- Turning top of a drone's outrunner motor: it joins magnet ring, shaft and propeller.
- Datum: z = 0 at the motor's mounting face, on the axis.
- Upper bearing's inner ring: top at z = 24, 12 mm bore, 15.8 mm outside.
- Shaft: 12.005 mm, with a 16 mm head whose underside is at z = 39.
- Magnet ring: 104.6 mm bore, 108 mm outside, top face at z = 28. The air gap to the stator is only 0.5 mm.
- Propeller plate: seats at z = 39, held by two M5 screws 14 mm either side of the axis, which reach 7 mm below it. The blades' two M5 screws, on the same line 40 mm either side of the axis, end at z = 32.
- Windings reach z = 25.5 between radii 37.5 and 48; the bearing tower reaches z = 26 between radii 10.5 and 15.
- 3,400 rpm, 5.4 N m peak, 132 N of lift.
- The windings need air. Wet, pesticide.
- 60,000 a year.

With a 0.5 mm air gap, everything that centres the magnets must run true to the bore. I forge the bell in 6061 with its vents, then turn the hub's foot, bore, spigot and rim in one chucking.

The bore is 11.97 mm, a press fit of 0.035 mm on the shaft. The hub's foot stands on the bearing's inner ring at z = 24, and its top at z = 39 takes the propeller plate. There it is 42 mm across, with 8.5 mm of metal at the two M5 threads, more than the 7 mm the screws use. Lift goes from the plate through the hub into the shaft's head.

The disc outside carries only torque and the magnet ring, so 3 mm is enough. It clears the windings by 2.5 mm and the ends of the blades' screws by 1 mm. Six vents of 24 x 15 mm over the windings leave spokes about 15 mm wide. A 104.54 mm spigot centres the ring for bonding.

The model, in build123d:

```python
"""Motor bell."""

import math
from collections import namedtuple
from functools import cache
from build123d import *

MOTOR_D = 108
SHAFT_D = 12
BEARING_TOP = 24
RING_BORE = 104.6
BELL_Z = 28
HUB_Z = 39
HUB_SCREW = 14
PITCH = {3: 0.5, 4: 0.7, 5: 0.8, 6: 1}
Z = Vector(0, 0, 1)
CUT = Mode.SUBTRACT
SIDES = (-1, 1)


def sin(degrees):
    return math.sin(math.radians(degrees))


def tan(degrees):
    return math.tan(math.radians(degrees))


def facing(at, direction):
    """The place at a point whose z runs in a direction."""
    return Plane(Vector(at), z_dir=Vector(direction)).location


def outline(points, radius=0, plane=Plane.XY):
    """A sketch through corner points, rounded by one radius or by one for each corner."""
    radii = radius if isinstance(radius, list) else [radius] * len(points)
    corners, edges, ends = [Vector(*point) for point in points], [], []
    for before, corner, after, r in zip(corners[-1:] + corners, corners, corners[1:] + corners[:1], radii):
        back, on = (before - corner).normalized(), (after - corner).normalized()
        half = back.get_angle(on) / 2
        ends.append((corner + back * (r / tan(half)), corner + (back + on).normalized() * (r / sin(half) - r), corner + on * (r / tan(half))) if r else (corner,))
    for bend, following in zip(ends, ends[1:] + ends[:1]):
        edges += [Edge.make_three_point_arc(*bend)] if bend[1:] else []
        edges.append(Edge.make_line(bend[-1], following[0]))
    return Face(Wire(edges)).locate(plane.location)


def turned(points, radius=0):
    """A body of revolution about z from (r, z) corners."""
    with BuildPart() as body:
        revolve(outline(points, radius, Plane.XZ), Axis.Z)
    return body.part


Bore = namedtuple("Bore", "at along d depth tap thread", defaults=(0, 0))


def tapped(at, along, size, thread):
    """A tapped hole, drilled far enough for the tap's lead."""
    return Bore(Vector(at), Vector(along), size - PITCH[size], thread + 1.5 * PITCH[size] + 0.35 * size, size, thread)


@cache
def drill_shape(d, depth, tap, thread):
    mouth = [(d / 2, thread), (tap / 2, thread), (tap / 2, -0.5)] if tap else [(d / 2, -0.5)]
    return turned([(0, -0.5), (0, depth), (d / 2, depth - 0.3 * d), *mouth])


def drill(holes):
    """Cuts holes into the piece that is being built; the depth is that of the drill's point."""
    add([facing(hole.at, hole.along) * drill_shape(*hole[2:]) for hole in holes], mode=CUT)


BELL_BORE, BELL_SPIGOT = SHAFT_D - 0.03, RING_BORE - 0.06


def bell_profile(stock=0):
    """r, z of the bell; with stock, as forged. The hub stands on the upper bearing's inner ring, the spigot centres the magnet ring."""
    bore, spigot, rim = 0 if stock else BELL_BORE / 2, BELL_SPIGOT / 2 + stock, MOTOR_D / 2 + stock
    return [(bore, BEARING_TOP - stock), (7.7 - stock / 10, BEARING_TOP - stock), (8, 27), (10.5, 30.5), (19, 30.5), (21.5, BELL_Z), (49.7, BELL_Z), (50, 25),
            (spigot - 0.4, 25), (spigot, 25.4), (spigot + stock / 5, BELL_Z - stock), (rim, BELL_Z - stock), (rim - stock / 5, 30),
            (MOTOR_D / 2 - 1, 31), (24, 31), (21 - 0.43 * stock, HUB_Z + stock), (bore, HUB_Z + stock)]


def bell_vents():
    with BuildPart() as vents:
        with BuildSketch(Plane.XY.offset(BELL_Z - 1)):
            with PolarLocations(38, 6, 30):
                SlotOverall(24, 15, rotation=90)
        extrude(amount=5)
    return vents.part


BELL_HOLES = [tapped((side * HUB_SCREW, 0, HUB_Z), -Z, 5, 10) for side in SIDES]


@cache
def make_motor_bell():
    with BuildPart() as bell:
        revolve(outline(bell_profile(), plane=Plane.XZ), Axis.Z)
        add(bell_vents(), mode=CUT)
        drill(BELL_HOLES)
    return bell.part


result = make_motor_bell()
```
